Six pipette holders and a carrying handle lock onto this turning core of a bench carousel. Datum: its axis, and z = 0 where the holders stand.

- Two bearings, 22 × 7 mm, have their outer faces at z = 39 and 87; a 12 mm spacer, 34 mm long, separates them.
- A column enters from below, 38.8 mm thick at z = -3.5, ending at z = 25.5; an 8 mm spindle on top of it carries the bearings.
- Holders, every 60°, 102.5 mm high: backs at radius 22.4 mm; grooves at ±8.8 mm behind 0.96 mm lips, in the top 5.5 mm; 2 mm pegs with 0.3 mm outward barbs below, 23.8 mm out at ±6 mm. Pads on their backs, at z = 35–41 and 61.5–67.5, reach in to radius 21.6 mm; below them a holder springs, and its latched pegs sit 0.35 mm farther in. They slide down 6 mm.
- Handle: skirt radius 16.8 mm, down to z = 87.5; three lugs to radius 18.8 mm, tops at z = 99.6; between them three sprung teeth to radius 20.2 mm at the skirt's end. It locks in 35°.
- Loads: 100 N lift, 360 N mm tilt.
- Wiped with ethanol. 20,000 a year.

Six flat-backed holders suggest a hexagonal sleeve, 43.2 mm across flats, moulded in ASA. Its bore widens downward for draft and for the column. Half-round noses near the top hold the holders' lips, and a flange 3.5 mm thick has twelve holes with 0.5 mm lips for the barbs.

A hub on six spokes carries the bearings. Six pointed ribs in each pocket crush by 0.16 mm on the diameter, so moulding scatter doesn't decide the fit. The pockets' shoulders are 33.6 mm apart against a 34 mm spacer, so tightening the inner rings can't load the balls. Three fins centre the spacer during assembly.

Notches divide the sleeve's top into six posts. Each has a ledge for a lug, and a bead and a 45° catch for a tooth. All six are alike, so the handle fits in any of six positions. The ledges lie over the gaps between the spokes, where the mould's core can reach their undersides.

The part in CadQuery (millimetres):

```python
"""Rotor."""

import math

import cadquery as cq

STATIONS = 6
PITCH = 360 / STATIONS
WALL, DRAFT, PLAY = 2.5, 0.6, 0.15  # play on each side of a moulded fit
ROTOR_H = 102.5
APOTHEM, INNER_APOTHEM, FLANGE_R, FLANGE_T = 21.6, 19, 27.4, 3.5
NOTCH_W, NOTCH_H = 12.5, 15.5
NOSE_X = 23.4
NOSE_Y = 8.8
NOSE_R = 1.3
NOSE_NECK = 1.2
NOSE_H = 5.5
LEDGE_R, LEDGE_W, LEDGE_T, LEDGE_LEAD = 17, 7, 2.5, 0.5
WALL_PROUD = 0.5  # an end wall's back is the open stop, and keeps the lug clear of the ledge above
BEAD = [(19.75, 4.15), (19.05, 2.45), (19.3, 0.25), (20.3, -1), (22.5, -1), (21, 3.5)]  # detent: 30 degrees in, 38 out
CATCH_R, CATCH_Y, CATCH_W = 19.45, -0.9, 2.6  # a 45 degree roof behind the bead draws the tooth down
HUB_R, HUB_L, SPOKE = 13.7, 48, 2.2
SEAT_GRIP, END_PLAY, ABUTMENT_R = 0.16, 0.4, 9.9  # pointed ribs crush on the outer rings, whose shoulders suit a 608
FINS, FIN_R, FIN_T = 3, 6.7, 1.8  # they centre the spacer until the spindle is in
HUB_TOP = ROTOR_H - NOTCH_H
HUB_Z = HUB_TOP - HUB_L
BEARING_D = 22
BEARING_W = 7
LATCH_PRELOAD = 0.35
BARB = 0.3
BARB_H = 0.45
LIP = 0.5
PEG_X = 23.8
PEG_Y = 6
PEG_D = 2
EYE_D = PEG_D + BARB + 2 * PLAY
EYE_X = PEG_X - LATCH_PRELOAD - (EYE_D - PEG_D) / 2
FLANGE_GAP = 1
LUG_W = 4
LUG_H = 3
LUG_PLAY = 0.4
LUG_Y, LUG_TOP = (LEDGE_W - LUG_W) / 2, -FLANGE_GAP - LEDGE_T - LUG_PLAY  # a lug reaches its ledge only when the tooth is on the bead
SKIRT_L = 16
TOOTH_H = 1.6


def around(tool, count=STATIONS, start=0):
    """Copies of a tool, evenly spaced about the axis."""
    copies = cq.Workplane()
    for i in range(count):
        copies = copies.add(tool.rotate((0, 0, 0), (0, 0, 1), start + i * 360 / count))
    return copies


def flared(section, height):
    """A section drawn out along z, widening by the draft with sharp corners."""
    wire = section.val()
    growth = abs(height) * math.tan(math.radians(DRAFT))
    end = wire.offset2D(growth, "intersection")[0].translate(cq.Vector(0, 0, height))
    return cq.Workplane(obj=cq.Solid.makeLoft([wire, end]))


def hexagon(apothem, z):
    """The rotor's section, with a face toward +x."""
    return (
        cq.Workplane(origin=(0, 0, z))
        .transformed(rotate=(0, 0, PITCH / 2))
        .polygon(STATIONS, 2 * apothem / math.cos(math.pi / STATIONS))
    )


def keyholes(play):
    """The section of a station's two noses, or with play of a holder's grooves. They are closest along the radius, to guide the foot."""
    flat = NOSE_X - play / 3
    back, neck, radius = APOTHEM - 0.5, NOSE_NECK / 2 + play, NOSE_R + play
    pair = cq.Workplane()
    for y in (NOSE_Y, -NOSE_Y):
        pair = (
            pair.moveTo(back, y - neck)
            .lineTo(flat, y - neck)
            .lineTo(flat, y - radius)
            .threePointArc((flat + radius, y), (flat, y + radius))
            .lineTo(flat, y + neck)
            .lineTo(back, y + neck)
            .close()
        )
    return pair


def ledge():
    """A bayonet ledge on the corner toward +x, z from the handle's flange; lug and tooth come in from +y."""
    side, top, under, stop = LEDGE_W / 2, -FLANGE_GAP, -FLANGE_GAP - LEDGE_T, LUG_Y - LUG_W / 2 - 0.05
    floor, tooth_top, back = -FLANGE_GAP - NOTCH_H, TOOTH_H - SKIRT_L, APOTHEM + 0.5
    part = (  # ledge and end wall
        cq.Workplane("YZ", origin=(LEDGE_R, 0, 0))
        .polyline([
            (stop, LUG_TOP - LUG_H), (stop + 0.05, under), (side - LEDGE_LEAD, under), (side, under + LEDGE_LEAD), (side, top), (-side, top),
            (-side - WALL_PROUD, under + LEDGE_LEAD), (-side - WALL_PROUD + 0.05, LUG_TOP - LUG_H),
        ])
        .close()
        .extrude(back - LEDGE_R)
    )
    bead = flared(cq.Workplane(origin=(0, 0, floor)).polyline(BEAD).close(), under - floor)
    catch_x = BEAD[2][0]
    catch = flared(
        cq.Workplane(origin=(catch_x, CATCH_Y, floor)).rect(back - catch_x, CATCH_W, centered=(False, True)),
        under - floor,
    )
    below_roof = (
        cq.Workplane("XZ", origin=(CATCH_R, 0, tooth_top))
        .polyline([(-3, 3), (-3, -3), (3, -3)])
        .close()
        .extrude(5, both=True)
    )
    return part.union(bead).union(catch.cut(below_roof))


seat, low, high = BEARING_D / 2, HUB_Z + BEARING_W, HUB_TOP - BEARING_W - END_PLAY
under_noses, eye = ROTOR_H - NOSE_H, EYE_D / 2

hole = (  # for a peg: it widens under the lip
    cq.Workplane("XZ")
    .polyline([(0, 0), (eye, 0), (eye, -LIP), (eye + BARB + 0.1, -LIP - BARB_H - 0.15), (eye + BARB + 0.15, -FLANGE_T), (0, -FLANGE_T)])
    .close()
    .revolve()
)

rotor = (
    cq.Workplane("XZ")
    .polyline([(0, 0), (FLANGE_R, 0), (FLANGE_R - 0.1, -FLANGE_T), (0, -FLANGE_T)])
    .close()
    .revolve()
    .faces("<Z")
    .edges()
    .fillet(0.8)
)
for y in (PEG_Y, -PEG_Y):
    rotor = rotor.cut(around(hole.translate((EYE_X, y, 0))))

rotor = rotor.union(hexagon(APOTHEM, under_noses).extrude(NOSE_H - ROTOR_H))
rotor = rotor.union(hexagon(APOTHEM, under_noses).extrude(NOSE_H, taper=DRAFT))

noses = (
    keyholes(0)
    .extrude(NOSE_H - 0.5, taper=DRAFT)
    .faces(">Z")
    .wires()
    .toPending()
    .extrude(0.5, taper=25)  # lead-in
    .translate((0, 0, under_noses))
)
rotor = rotor.union(around(noses))
rotor = rotor.cut(flared(hexagon(INNER_APOTHEM, ROTOR_H), -ROTOR_H - FLANGE_T))

# hub and spokes
hub = cq.Workplane(origin=(0, 0, HUB_TOP)).circle(HUB_R).extrude(-HUB_L, taper=DRAFT)
spoke = (
    cq.Workplane(origin=(HUB_R / 2, 0, HUB_TOP))
    .rect(APOTHEM - 1 - HUB_R / 2, SPOKE, centered=(False, True))
    .extrude(-HUB_L, taper=DRAFT)
)
rotor = rotor.union(hub.union(around(spoke)))

pockets = (  # bearing pockets
    cq.Workplane("XZ")
    .polyline([
        (0, HUB_Z), (seat + 0.3, HUB_Z), (seat + 0.2, low), (ABUTMENT_R, low), (ABUTMENT_R - 0.4, high), (seat + 0.2, high),
        (seat + 0.3, HUB_TOP), (0, HUB_TOP),
    ])
    .close()
    .revolve()
)
rotor = rotor.cut(pockets)

for z in (HUB_Z, high):  # crush ribs without draft, between the spokes
    rib = (
        cq.Workplane(origin=(seat - SEAT_GRIP / 2, 0, z))
        .polyline([(0, 0), (0.6, -0.6), (0.6, 0.6)])
        .close()
        .extrude(BEARING_W + END_PLAY)
    )
    rotor = rotor.union(around(rib, start=PITCH / 2))
for z, direction in ((HUB_Z, 1), (HUB_TOP, -1)):  # their lead-ins
    lead_in = cq.Solid.makeCone(seat + 0.4, seat - 0.2, 1.5, cq.Vector(0, 0, z), cq.Vector(0, 0, direction))
    rotor = rotor.cut(cq.Workplane(obj=lead_in))

fin = (
    cq.Workplane(origin=(FIN_R, 0, high - 1))
    .rect(seat - FIN_R, FIN_T, centered=(False, True))
    .extrude(low - high + 2, taper=DRAFT)
)
rotor = rotor.union(around(fin, FINS))

rotor = rotor.union(around(ledge().translate((0, 0, ROTOR_H + FLANGE_GAP)), start=PITCH / 2))

notch = flared(
    cq.Workplane(origin=(INNER_APOTHEM, 0, HUB_TOP)).rect(2 * WALL, NOTCH_W, centered=(False, True)),
    NOTCH_H,
)
rotor = rotor.cut(around(notch))

result = rotor
```
